The crankshaft of a hand coffee grinder drops in from above, hangs on the top face of its upper bush (the datum) and carries everything that turns. Two bushes of 7.04 mm bore lie from 0 to 5.5 mm and from 43.5 to 49 mm below the datum; a burr with a 7.00 mm bore slides from 51 mm down, a driver with a 5.2 mm square hole works between 65 and 80 mm, and an M5 nut 5.1 mm high travels between 81.5 and 90 mm to set the grind, while above the datum a lift-off crank 2.3 mm thick has a hexagon hole 6.00 mm across flats, and a lid hole of 13.6 mm surrounds the bearing. It must pass 4 N·m from crank to driver in a jam and take the grinding thrust downward, gets wet in washing, and is needed 40,000 times a year.

Every step below the collar gets smaller, so the shaft passes through its bushes from above and can also be cold-headed from 304 wire with little waste. The collar, 12 mm across and 1.5 mm thick, takes the thrust.

The journal is ground to 6.95 mm and runs 64.2 mm down, past both bushes and into the burr, ending 1 mm above the driver's highest place. Then come a 5 mm square, 15 mm long, and 12.5 mm for the M5 thread. A cone at the square's lower end leads it into the holes.

The square is the weakest section in torsion: 4.8 × 4000 / 5³ = 154 MPa. Annealed 304 would begin to yield there, so I count on the hardening that cold forming brings.

The tip is a hexagon 5.95 mm across flats and 6.5 mm tall, a close slip fit that limits the crank's rocking yet lets it lift off.

The part in CadQuery (millimetres):

```python
"""Shaft."""

from math import cos, pi, sqrt
import cadquery as cq

sheet = 0.4
cup_h = 78
lid_r, lid_h, lid_corner = 28.5, 13, 2
dish_r = 200
lip_h = 1.5
flank_h = 50
spigot_h = 12
thread_d = 5
driver_flange = 3.5
driver_sunk = 2
driver_h = 11.5
driver_top = driver_sunk + driver_h - driver_flange  # over the burr's base
bore_d = 7
play = 0.05
shaft_d = bore_d - play
over_travel = 1
arm_hole_af = 6  # shaved to a close slip fit on the shaft's tip
collar_d, collar_h, tip_af, tip_d, tip_h, tip_chamfer = 12, 1.5, arm_hole_af - play, 6.8, 6.5, 0.4
square_af, square_corner, square_l, square_lead, square_nose, thread_l = 5, 0.2, 15, 1, 5.4, 12.5
bush_proud = 0.9
edge_r = 0.5
hopper_z = cup_h - spigot_h
frame_z = hopper_z + sheet
lid_z = cup_h + flank_h
dish_centre = lid_h + sqrt(dish_r**2 - (lid_r - lid_corner) ** 2)
collar_z = lid_z + dish_centre - dish_r + lip_h + bush_proud
journal_l = collar_z - frame_z - driver_top - over_travel
shaft_l = journal_l + square_l + thread_l

collar = cq.Workplane("XY").circle(collar_d / 2).extrude(collar_h).edges("%CIRCLE").fillet(edge_r)

# hexagon tip with round corners
tip = (
    cq.Workplane("XY")
    .circle(tip_d / 2)
    .extrude(collar_h + tip_h)
    .faces(">Z")
    .edges()
    .chamfer(tip_chamfer)
    .intersect(cq.Workplane("XY").polygon(6, tip_af / cos(pi / 6)).extrude(collar_h + tip_h))
)

journal = cq.Workplane("XY").circle(shaft_d / 2).extrude(-journal_l)

# square, with a cone that leads it into bushes, burr and driver
square_end = -(journal_l + square_l)
square = (
    cq.Workplane("XZ")
    .polyline(
        [
            (0, 0),
            (shaft_d / 2, 0),
            (shaft_d / 2, square_end + square_lead),
            (square_nose / 2, square_end),
            (0, square_end),
        ]
    )
    .close()
    .revolve(360, (0, 0, 0), (0, 1, 0))
    .intersect(
        cq.Workplane("XY")
        .rect(square_af, square_af)
        .extrude(-shaft_l)
        .edges("|Z")
        .fillet(square_corner)
    )
)

thread = (
    cq.Workplane("XY")
    .circle(thread_d / 2)
    .extrude(-shaft_l)
    .faces("<Z")
    .edges()
    .chamfer(0.5)
)

result = collar.union(tip).union(journal).union(square).union(thread)
```
